A 950 VA mains transformer needs a former that carries its four windings and earth screen, about 2 kg of copper, and keeps them off the core. The core's centre leg is 50 mm wide and 90 mm deep, stacked from nine packets, with a window 25 mm wide and 75 mm high on either side; the copper is up to 66 mm high and needs 2 mm of margin at each end, and the coil builds 19.5 mm toward the outer legs and 22.4 mm at the open front and rear. Measured from the leg's axis, eight leads of 1.5 mm² leave at the rear 51 to 59 mm out and 7 mm apart, and six at the front, four of 1.5 mm² and two of 4 mm², 61 to 67 mm out, at five places 14 mm apart; the coil is varnished and baked, its hot spot is estimated at 110 °C, lorry jolts reach 2 g, and 3,000 are needed a year.

The former has to fill the core window closely, because every millimetre it takes is lost to copper. It is moulded in glass-filled PA6, which stays stiff beside a coil at 110 °C.

- **Bore:** 50.3 x 90.9 mm at mid-height, widening by 0.5 degrees toward both ends. The depth has 0.9 mm of play because nine packets add up their tolerances.
- **Tube:** about 2 mm thick at mid-height. Its 2.5 mm outer corners spare the wire a sharp bend.
- **Cheeks:** 70 mm apart at the middle, which is 66 mm of copper and two margins. Over them the part is 74.5 mm high and 99 mm wide, so 0.25 mm is left above and below in the window and 0.5 mm at each outer leg. In front they reach 71 mm, just past the coil at 69.8 mm.
- **Lead slots:** in each cheek, eight closed ones at the rear and five open ones in front. They run along the leg, so the two slides that form the bore form them too.

The mould halves part sideways, so the tube's front and rear and the cheeks' inner faces slope from the middle.

CAD program (CadQuery, mm):

```python
"""Bobbin. Its bore takes the tongue of an EI 150 core."""

from math import radians, tan
import cadquery as cq

DRAFT = 0.5
LEG = 25
PACKETS, PACKET = 9, 10
STACK = PACKETS * PACKET
BOBBIN_H, WINDING_H, TONGUE_PLAY, STACK_PLAY = 74.5, 70, 0.3, 0.9
TUBE_W, TUBE_L, TUBE_R = 2 * LEG + 4.4, STACK + 4.8, 2.5
CHEEK_W, CHEEK_FRONT, CHEEK_REAR = 99, 71, 77
SLOT_ROOT = 49
FRONT_SLOTS, FRONT_PITCH, FRONT_SLOT_W = 5, 14, 5.4
REAR_SLOTS, REAR_PITCH, REAR_SLOT_W, REAR_SLOT_L = 8, 7, 3.6, 13
NOTCH_PITCH, NOTCH_W, NOTCH_L = 10, 2, 6


def bobbin_openings():
    """Bore and lead slots of the upper half."""
    depth = (BOBBIN_H - WINDING_H) / 2
    bore_w, bore_l = 2 * LEG + TONGUE_PLAY, STACK + STACK_PLAY
    bore = (
        cq.Workplane("XY")
        .rect(bore_w, bore_l)
        .workplane(offset=BOBBIN_H / 2)
        .rect(bore_w + slope * BOBBIN_H, bore_l + slope * BOBBIN_H)
        .loft(ruled=True)
    )
    finger = CHEEK_FRONT - SLOT_ROOT - 0.2
    fingers = (
        cq.Workplane("XY", origin=(0, -SLOT_ROOT, WINDING_H / 2))
        .rarray(FRONT_PITCH, 1, FRONT_SLOTS - 1, 1)
        .slot2D(2 * finger, FRONT_PITCH - FRONT_SLOT_W, 90)
        .extrude(depth)
    )
    front_slots = (
        cq.Workplane("XY", origin=(0, -SLOT_ROOT - (finger + 3) / 2, WINDING_H / 2))
        .rect((FRONT_SLOTS - 1) * FRONT_PITCH + FRONT_SLOT_W, finger + 3)
        .extrude(depth)
        .cut(fingers)
    )
    rear_slots = (
        cq.Workplane("XY", origin=(0, SLOT_ROOT + REAR_SLOT_L / 2, WINDING_H / 2))
        .rarray(REAR_PITCH, 1, REAR_SLOTS, 1)
        .rect(REAR_SLOT_W, REAR_SLOT_L)
        .extrude(depth)
    )
    notches = (
        cq.Workplane("XY", origin=(0, CHEEK_REAR - NOTCH_L / 2, WINDING_H / 2))
        .rarray(NOTCH_PITCH, 1, REAR_SLOTS, 1)
        .rect(NOTCH_W, NOTCH_L)
        .extrude(depth)
    )
    return bore, front_slots, rear_slots, notches


slope = tan(radians(DRAFT))
x, y = TUBE_W / 2, TUBE_L / 2 - slope * TUBE_W / 2
tube = (
    cq.Workplane("XY")
    .polyline([(x, y), (0, TUBE_L / 2), (-x, y), (-x, -y), (0, -TUBE_L / 2), (x, -y)])
    .close()
    .extrude(BOBBIN_H / 2)
    .edges("|Z and (<X or >X)")
    .fillet(TUBE_R)
)

outline = (
    cq.Workplane("XY", origin=(0, (CHEEK_REAR - CHEEK_FRONT) / 2, 0))
    .rect(CHEEK_W, CHEEK_FRONT + CHEEK_REAR)
    .extrude(BOBBIN_H / 2)
    .edges("|Z and <Y")
    .fillet(7)
    .edges("|Z and >Y")
    .fillet(3)
)
cheek = (
    cq.Workplane("XZ")
    .polyline([
        (0, WINDING_H / 2),
        (CHEEK_W / 2, WINDING_H / 2 + slope * CHEEK_W / 2),
        (CHEEK_W / 2, BOBBIN_H / 2),
        (-CHEEK_W / 2, BOBBIN_H / 2),
        (-CHEEK_W / 2, WINDING_H / 2 + slope * CHEEK_W / 2),
    ])
    .close()
    .extrude(CHEEK_REAR, both=True)
    .intersect(outline)
)

bobbin = tube.union(cheek)
for opening in bobbin_openings():
    bobbin = bobbin.cut(opening)

result = bobbin.mirror("XY", union=True)
```
